A duct cutter's frame is split at the blade's mid-plane, and this half is the lid that comes off for a blade change. Measured from the blade pivot, y toward the jaw, it locates an 8 mm pivot sleeve that ends 8 mm above the parting plane and is held by an M5 pan-head screw. It also takes a 6 mm hinge shaft at (−47, −21), 18 mm long on this side, as a slip fit. Pan-head M3 × 12 screws at (−38.3, 59.3), (11.8, −53.1) and (8.5, −130.2) and a socket-head M2.5 × 12 at (−51.6, 1.8) pull it onto the other half, entering that by 4.5 mm. A torsion spring of 2.2 mm wire and 15 mm mean diameter sits inside at (−38.5, 11) and rests preloaded against a post at (−32, 0.2). A 47.5 × 10.4 mm label goes outside. The 2.8 mm blade turns between the halves from 106° open to 9° past shut, where the 8 mm head of its stud, 21 mm from the pivot, must land on a stop in this half. The moving handle swings through the wall at the hinge, reaching 11.7 mm above the parting plane there. The latch hooks a 4 mm post at (5.5, −163), and a PVC grip 2 mm thick is glued into a recess in the fixed handle. Half of 5 kN at the pivot and of 2.5 kN at the hinge lands here. It works in rain and mud, 20,000 a year.

The lid is die-cast A380, powder coated with its fits masked, since casting gives the bosses and recesses almost free at this volume. The M3 and M2.5 heads sit in cored recesses 7.5 mm above the parting plane, so 12 mm screws reach 4.5 mm into the other half.

The pivot hole is reamed to 8 mm but ends in a floor with a 5.5 mm hole. The M5 screw clamps the sleeve's end to that 2.8 mm floor. The sleeve bears on 6 mm of bore: 2,500/(8 × 6) = 52 MPa. The milled pivot boss has a 3 mm root radius to spread this into the floor.

The hinge socket is reamed to 6.03 mm so the lid lifts off the shaft. A round boss rises to 20 mm outside to cover the shaft's end. Inside, two flutes on the spring's boss take the coil's side load, and the boss is tapped M3 for a retaining screw. The label lies in a pocket 0.6 mm deep, out of the way of scuffs.

CAD program (build123d, mm):

```python
"""Front housing."""

from functools import cache
from math import atan2, degrees, dist, radians, tan
from build123d import *

def polar(radius, angle, centre=(0, 0)):
    return tuple(Vector(*centre) + Vector(radius, 0).rotate(Axis.Z, angle))[:2]


def bearing(start, end):
    return degrees(atan2(end[1] - start[1], end[0] - start[0]))


def turned(at, angle, centre=(0, 0)):
    return polar(dist(centre, at), bearing(centre, at) + angle, centre)


PIVOT = (0, 0)
HINGE = (-47, -21)
HANDLE_OPEN = -48.5
BLADE_OPEN = -106
BLADE_OVER = 9
PIVOT_D = 8
HINGE_D = 6
RUNNING_PLAY = 0.03
REAM_STOCK = 0.2
REAM_SHORT = 0.5
DRAFT, CORE_DRAFT, STEP_ANGLE, ROOT_R = 2, 3, 35, 0.8
FACE, PANEL, FLOOR, WALL, EDGE_R, PANEL_R = 15, 14, 12, 2.8, 0.9, 1.8
CRADLE, CRADLE_R, RIM, LOBE_SLOPE = (13.4, 39.8), 33, 4, 4.5
CRADLE_START, CRADLE_END = polar(CRADLE_R, LOBE_SLOPE - 90, CRADLE), polar(CRADLE_R, 100.5, CRADLE)
NECK_Y, GRIP_Y, TAIL_Y = -61, -67.5, -171.5
HEAD = [(*CRADLE_START, 0), (*polar(51, LOBE_SLOPE, CRADLE_START), 19), (31.5, -50.5, 100), (27.7, NECK_Y, 0),
        (3.2, NECK_Y, 0), (3, -54, 20), (-8.5, -33.5, 34), (-54, -28, 8), (-58, 7, 105), (-52, 42.5, 120),
        (-36.5, 86.5, 42), (4.6, 82, 2.5), (*CRADLE_END, 0)]
JAW_PANEL = [(-62, 9.8, 0), (0, 29, 0), (15, 90, 0), (-62, 90, 0)]
LOBE_PANEL = [(16, 12, 0), (20.3, -23.3, 1.5), (47, -34, 0), (60, 12, 0)]
TRIANGLE, TRIANGLE_R, TRIANGLE_TURN, TRIANGLE_RIB = (32, -9.3), 19.3, 6, 1.8
LABEL = (-6.6, -13.2)
LABEL_TURN = -16
LABEL_SIZE = (47.5, 10.4)
LABEL_POCKET = 0.6
HINGE_BOSS_R, HINGE_BOSS_TOP, SOCKET_TOP = 7.4, 20, 18.4
SCREWS, DARK_SCREW = [(-38.3, 59.3), (11.8, -53.1), (8.5, -130.2)], (-51.6, 1.8)
SCREW_SIZES = {3: SCREWS, 2.5: [DARK_SCREW]}
SCREW_RECESS_D, SCREW_SEAT, PIVOT_RECESS_D, PIVOT_SEAT = 7.4, 7.5, 11.5, 10.8
THREADS = {2.5: (0.45, 2.05, 2.9), 3: (0.5, 2.5, 3.4), 5: (0.8, 4.2, 5.5)}  # pitch, tap drill and clearance hole
PIVOT_BOSS_R, FRONT_BOSS_R, REAR_BOSS_R, POST_R, RIB = 6.5, 5, 4.4, 2, 1.6
PIVOT_ROOT_R = 3  # the pivot bosses carry the cut into the floors through a wide root
RIBS = [((-38, 59), (-17, 57)), ((-15, 81), (-7, 66)), (PIVOT, (51, -9)), (PIVOT, (41, -37)), (PIVOT, SCREWS[1])]
SPRING_RAIL, LATCH_POST = ((-42, 42), (-19, -32)), (5.5, -163)
NOSE, NOSE_ROOT, NOSE_FLANK = (-45.5, -4.5), (-36.7, -25.4), 7.8  # the handle's nose, and its flank's distance from the hinge
STOP_WAY = bearing(NOSE, NOSE_ROOT) + 90 + HANDLE_OPEN
NOSE_STOP = [(*polar(along, STOP_WAY + 90, polar(NOSE_FLANK + out, STOP_WAY, HINGE)), 0.8)  # the open nose lands flat on it
             for along, out in ((5.4, 0), (5.4, 4), (11.8, 4), (11.8, 0))]
NOSE_RIB = (-34.4, -17.5), (-21.8, -23.4)
SHUT_STOP = [(-14.9, -37.3, 0.8), (-9.7, -40.5, 0.8), (-6.4, -35, 0), (-11.6, -31.8, 0)]  # on the rear half; the handle's bump lands on it
BLADE_STOP, BLADE_STOP_R, STOP_RIB_END = (3.6, -21.7), 4.3, (21, -19)  # seats the blade's stud under a full squeeze
NECK_WEB = (7.2, -53.5)  # ties the screw boss at the neck to the wall
HINGE_BAY = [(-62, -12.3, 0), (-62, -36, 0), (-28, -36, 0), (-28, -26, 0), (-50, -12.3, 0)]
NECK_POCKET = [(6.1, -52, 2.5), (6.1, -69, 2.5), (21.6, -69, 2.5), (27.3, -52, 2.5)]
HANDLE_POCKET = [(5.9, -62, 2.5), (4.9, -169, 2.5), (13.8, -169, 2.5), (16.8, -145, 50), (16.8, -84, 30), (21.5, -62, 2.5)]
LATCH_BAY = [(0, -157, 0), (0, -174, 0), (14.5, -174, 0), (14.5, -157, 1)]
NECK_FLOOR, HANDLE_FLOOR, LATCH_SLOT = 9.5, 6.8, 5.2
SLOT, SLOT_END = 1.7, 117  # half the blade's slot, and the angle at which it ends in the jaw
THRUST_FACE = 1.5  # the pivot bosses are milled to this height and set the blade's side play
HANDLE_HALF = 11.7
GRIP_WALL = 2
FLANK_DRAFT = 1
FIXED = ((3.2, 2.4), ((GRIP_Y, 25.9, 4), (-80, 23, 6.5), (-93, 21.9, 7), (-106, 22.3, 7), (-119, 22.7, 7),
                      (-132, 22, 7), (-145, 20.5, 7), (-158, 18.6, 7), (TAIL_Y, 16.2, 7)))
FIXED_WAVE = ((30, -69.3), (23.5, -71.4), (17, -75.3), (11.9, -87.3), (15.1, -102.3), (11.5, -117.3), (13.9, -128.6),
              (8.4, -149), (10.3, -156), (16.4, -160.8), (23, -163))
CHEEK = 14
BLADE_T = 2.8
TIP_R = 47
NOTCH, NOTCH_R = (17.7, 48.1), 3.5
BLADE_STUD = polar(21, -107)
STUD_HEAD_D = 8
STUD_HEAD = 3
HANDLE_BOSS, HANDLE_BOSS_TOP, HANDLE_POST = (-41, 12), 4.9, (-35.5, -2)
RELEASE_BOSS, RELEASE_BOSS_TOP, RELEASE_POST = (-38.5, 11), 4.5, (-32, 0.2)
SPRING_BOSS_R, FLUTE_R, FLUTE_OUT, FLUTES = 3.1, 1.7, 4.3, (170, 265)  # the release spring's coil bears on two flutes of its boss
POST_TOP = 7.5
SPRING_TAPPED = 5.5
SPRING_DRILLED = 6.5
ANCHOR = (-37, 49)
ANCHOR_BOSS_R = 3.6
ANCHOR_BOSS_TOP = 7.6
SLEEVE_SEAT = -11.6
SLEEVE_END = 8
SLEEVE_AF = 10
SLEEVE_HEAD = 3.2
SLEEVE_FLOAT = 0.2  # its head stands off the pocket's floor, so the pivot screw cannot pinch the blade


def lean(height, angle=DRAFT):
    return height * tan(radians(angle))


def outline(corners):
    """A face from corners (x, y, radius)."""
    with BuildSketch(mode=Mode.PRIVATE) as sketch:
        with BuildLine():
            FilletPolyline([c[:2] for c in corners], radius=[c[2] for c in corners], close=True)
        make_face()
    return sketch.face()


def top_edges(builder, z):
    return builder.edges().filter_by(lambda e: abs(e.bounding_box().min.Z - z) + e.bounding_box().size.Z < 1e-3)


def drafted(face, height, angle=DRAFT, rounding=0):
    """A face of the XY plane raised to a height, its walls leaning in and its top edges rounded."""
    with BuildPart(mode=Mode.PRIVATE) as prism:
        extrude(face, height, dir=(0, 0, 1))
        draft(prism.faces().sort_by(Axis.Z)[1:-1], Plane.XY, angle)
        if rounding:
            fillet(top_edges(prism, height), rounding)
    return prism.part


def tapped_hole(diameter, tapped, drilled):
    """A blind tapped hole along +z, with the drill's point."""
    drill = THREADS[diameter][1]
    with BuildPart(mode=Mode.PRIVATE) as hole:
        with BuildSketch(Plane.XZ):
            Polygon((0, 0), (diameter / 2, 0), (diameter / 2, tapped), (drill / 2, tapped), (drill / 2, drilled), (0, drilled + 0.3 * drill))
        revolve(axis=Axis.Z)
    return hole.part


def recess(centre, diameter, seat):
    """A cored counterbore in the outer face."""
    with BuildPart(mode=Mode.PRIVATE) as pin:
        with Locations((*centre, seat)):
            Cone(diameter / 2 - lean(FACE - seat, CORE_DRAFT), diameter / 2, FACE - seat, align=(Align.CENTER, Align.CENTER, Align.MIN))
        fillet(top_edges(pin, seat), 0.5)
    return pin.part


def flank(half, top, floor, rounding=ROOT_R):
    """One side of a boss or rib: drafted, with a radius where it meets the floor."""
    root, z = half + lean(floor - top, CORE_DRAFT), floor + 0.05
    foot = root + rounding + 0.2
    return [(half, top, 0), (root, z, rounding), (foot, z, 0), (foot, z + 1, 0)]


def boss(centre, radius, top=0, floor=FLOOR, rounding=ROOT_R):
    section = outline([(0, top, 0), *flank(radius, top, floor, rounding), (0, floor + 1, 0)])
    return Pos(centre) * Solid.revolve(Plane.XZ * section, 360, Axis.Z)


def rib(start, end):
    side = flank(RIB / 2, 0, FLOOR)
    section = outline([*side, *((-x, z, r) for x, z, r in reversed(side))])
    return Pos(start) * Rot(Z=bearing(start, end)) * Solid.extrude(Plane.YZ * section, (dist(start, end), 0, 0))


@cache
def handle_bar(handle, inset=0):
    """The front half of a handle from the neck to the tail; with an inset, the bed of its grip."""
    (neck_x, tail_x), rows = handle
    sections = []
    for y, back, radius in rows:
        inner = neck_x + (tail_x - neck_x) * (y - GRIP_Y) / (TAIL_Y - GRIP_Y)
        way, half = 1 if back > inner else -1, HANDLE_HALF - inset
        back, inner, foot = back - way * inset, inner - way * inset, -inset / 2
        corners = [(inner, foot, 0), (back - way * lean(foot), foot, 0),
                   (back - way * lean(half), half - lean(abs(back - inner), FLANK_DRAFT), radius - inset), (inner + way * lean(half), half, EDGE_R)]
        sections.append(Pos(0, y) * Rot(X=90 - DRAFT) * outline(corners))
    return Solid.make_loft([s.outer_wire() for s in sections])


@cache
def grip_zone(wave):
    """All that lies behind a grip's wavy edge, in the front half; its ends are drafted."""
    middle, height, wires = (wave[0][1] + wave[-1][1]) / 2, 30, []
    far = wave[0][0] * 2.5
    for z in (0, height):
        points = [(x, middle + (y - middle) * (1 + lean(z) / (wave[0][1] - middle)), z) for x, y in wave]
        with BuildLine(mode=Mode.PRIVATE) as line:
            Spline(points)
            Polyline(points[-1], (far, points[-1][1] - 5, z), (far, points[0][1] + 5, z), points[0])
        wires.append(line.wire())
    return Solid.make_loft(wires, ruled=True)


def with_handle(head, handle, wave):
    """A head, the ramp down to its handle, and that handle with the recess for its grip."""
    bar = handle_bar(handle)
    ends = head.faces().sort_by(Axis.Y)[0], bar.faces().sort_by(Axis.Y)[-1]
    with BuildPart(mode=Mode.PRIVATE) as body:
        add([head, Solid.make_loft([f.outer_wire() for f in ends], ruled=True), bar])
        fillet(body.faces().sort_by(Axis.Y)[0].edges().sort_by(Axis.Z)[1:], ROOT_R)
        add(grip_zone(wave) - handle_bar(handle, GRIP_WALL), mode=Mode.SUBTRACT)
    return body.part


@cache
def head_plan():
    with BuildSketch(mode=Mode.PRIVATE) as plan:
        with BuildLine():
            FilletPolyline([c[:2] for c in HEAD], radius=[c[2] for c in HEAD[1:-1]])
            ThreePointArc(CRADLE_END, polar(CRADLE_R, 180, CRADLE), CRADLE_START)
        make_face()
        fillet(plan.vertices().sort_by_distance((*CRADLE_END, 0))[0], 1.6)
    return plan.face()


@cache
def housing_blank():
    """The solid outer shape that both halves share."""
    with BuildPart(mode=Mode.PRIVATE) as head:
        add(drafted(head_plan(), FACE))
        fillet(top_edges(head, FACE).sort_by(Axis.Y)[1:], EDGE_R)
        with BuildSketch(mode=Mode.PRIVATE) as panels:
            add(outline(JAW_PANEL))
            with Locations(CRADLE):
                Circle(CRADLE_R + RIM, mode=Mode.SUBTRACT)
            fillet(panels.vertices().sort_by_distance((-20, 23, 0))[0], 2.5)
            add(outline(LOBE_PANEL))
        add([Pos(Z=PANEL) * drafted(panel, FACE - PANEL + 0.2, -STEP_ANGLE) for panel in panels.faces()], mode=Mode.SUBTRACT)
        on_rim = lambda edge: head_plan().outer_wire().distance_to(edge @ 0.5 - (0, 0, PANEL)) < lean(FACE)
        fillet(top_edges(head, PANEL).filter_by(on_rim), PANEL_R)
        with BuildSketch(Plane.XY.offset(PANEL - 1)), Locations(HINGE):
            Circle(HINGE_BOSS_R)
        extrude(amount=HINGE_BOSS_TOP - PANEL + 1, taper=DRAFT)
        fillet(top_edges(head, HINGE_BOSS_TOP), 1.5)
    return with_handle(head.part, FIXED, FIXED_WAVE)


@cache
def housing_outside(front):
    """What the cover die forms of a half, drawn toward +z."""
    with BuildPart(mode=Mode.PRIVATE) as shell:
        add(housing_blank())
        if front:
            with BuildSketch(Plane.XY.offset(PANEL)) as triangle:
                with Locations(TRIANGLE):
                    RegularPolygon(TRIANGLE_R, 3, rotation=TRIANGLE_TURN)
                fillet(triangle.vertices(), 3.5)
                offset(amount=-TRIANGLE_RIB, mode=Mode.SUBTRACT)
            extrude(amount=0.7)
            chamfer(top_edges(shell, PANEL + 0.7), 0.4)
            with BuildSketch(Plane.XY.offset(FACE)), Locations(LABEL):
                SlotOverall(LABEL_SIZE[0] + 1.8, LABEL_SIZE[1] + 1.8, rotation=LABEL_TURN)
            extrude(amount=-LABEL_POCKET, taper=STEP_ANGLE, mode=Mode.SUBTRACT)
            add([recess(at, SCREW_RECESS_D, SCREW_SEAT) for at in (*SCREWS, DARK_SCREW)], mode=Mode.SUBTRACT)
            add(recess(PIVOT, PIVOT_RECESS_D, PIVOT_SEAT), mode=Mode.SUBTRACT)
        else:
            add(drafted(outline(SHUT_STOP), CHEEK - EDGE_R, rounding=0.5))
            with BuildSketch(Plane.XY.offset(-SLEEVE_SEAT - SLEEVE_FLOAT)):  # pocket for the sleeve nut's head
                RegularPolygon(SLEEVE_AF / 2 + 0.15, 6, major_radius=False)
            extrude(amount=SLEEVE_HEAD + 1, taper=-CORE_DRAFT, mode=Mode.SUBTRACT)
    return shell.part


def wall_openings():
    """Where the handle and the latch swing through a half's wall."""
    return [drafted(outline(HINGE_BAY), FLOOR, CORE_DRAFT), drafted(outline(LATCH_BAY), LATCH_SLOT, CORE_DRAFT)]


@cache
def housing_inside(front):
    """The hollow that the ejector die forms in a half, drawn toward +z."""
    with BuildPart(mode=Mode.PRIVATE) as room:
        head_pocket = Face(head_plan().outer_wire().offset_2d(-WALL - 2).offset_2d(2))
        for plan, floor in ((head_pocket, FLOOR), (outline(NECK_POCKET), NECK_FLOOR), (outline(HANDLE_POCKET), HANDLE_FLOOR)):
            add(drafted(plan, floor, CORE_DRAFT, 1.2))
        add(wall_openings())
        radius = FRONT_BOSS_R if front else REAR_BOSS_R
        mouth = STUD_HEAD_D / 2 + lean(BLADE_T / 2 + STUD_HEAD, 1)
        seat = Solid.make_cone(mouth, mouth - lean(FLOOR, 1), FLOOR, Plane((*turned(BLADE_STUD, BLADE_OVER), 0)))
        standing = [boss(BLADE_STOP, BLADE_STOP_R) - seat, rib(BLADE_STOP, STOP_RIB_END), boss(LATCH_POST, POST_R, floor=HANDLE_FLOOR),
                    *(boss(at, radius) for at in (*SCREWS, DARK_SCREW)), boss(NECK_WEB, 3), *(rib(*ends) for ends in RIBS)]
        if front:
            standing += [boss(RELEASE_BOSS, SPRING_BOSS_R, RELEASE_BOSS_TOP), boss(RELEASE_POST, POST_R, POST_TOP),
                         *(boss(polar(FLUTE_OUT, angle, RELEASE_BOSS), FLUTE_R, RELEASE_BOSS_TOP) for angle in FLUTES)]
        else:
            standing += [boss(HANDLE_BOSS, SPRING_BOSS_R, HANDLE_BOSS_TOP), boss(HANDLE_POST, POST_R, POST_TOP),
                         drafted(outline(NOSE_STOP), FACE, -DRAFT), rib(*NOSE_RIB),
                         rib(*SPRING_RAIL), boss(SPRING_RAIL[0], POST_R), boss(ANCHOR, ANCHOR_BOSS_R, ANCHOR_BOSS_TOP)]
        for feature in standing:
            add(feature, mode=Mode.SUBTRACT)
        with BuildSketch():  # the blade's slot; the notch in its back lands on the slot's round end
            stop = polar(dist(PIVOT, NOTCH), bearing(PIVOT, NOTCH) + BLADE_OPEN)
            Polygon(PIVOT, stop, (90, -30), polar(78, 70), polar(78, 86), polar(78, 102), polar(78, SLOT_END), polar(TIP_R, 130))
            with Locations(stop):
                Circle(NOTCH_R, mode=Mode.SUBTRACT)
            Circle(TIP_R + 0.6)
        extrude(amount=SLOT)
        add(boss(PIVOT, PIVOT_BOSS_R, THRUST_FACE, rounding=PIVOT_ROOT_R), mode=Mode.SUBTRACT)
    return room.part


def bore(centre, diameter, bottom, top):
    return Solid.make_cylinder(diameter / 2, top - bottom, Plane((*centre, bottom)))


def socket(centre, diameter, top):
    """A blind reamed hole; the reamer stops short of the flat drill's floor."""
    return [bore(centre, diameter, 0, top - REAM_SHORT), bore(centre, round(diameter) - REAM_STOCK, 0, top)]


with BuildPart() as housing:
    add(housing_outside(True))
    add(housing_inside(True), mode=Mode.SUBTRACT)
    add([bore(at, THREADS[size][2], 0, FACE) for size, centres in SCREW_SIZES.items() for at in centres], mode=Mode.SUBTRACT)
    add([*socket(PIVOT, PIVOT_D, SLEEVE_END), bore(PIVOT, THREADS[5][2], 0, FACE)], mode=Mode.SUBTRACT)
    add(socket(HINGE, HINGE_D + RUNNING_PLAY, SOCKET_TOP), mode=Mode.SUBTRACT)
    with Locations((*RELEASE_BOSS, RELEASE_BOSS_TOP)):
        add(tapped_hole(3, SPRING_TAPPED, SPRING_DRILLED), mode=Mode.SUBTRACT)

result = housing.part
```
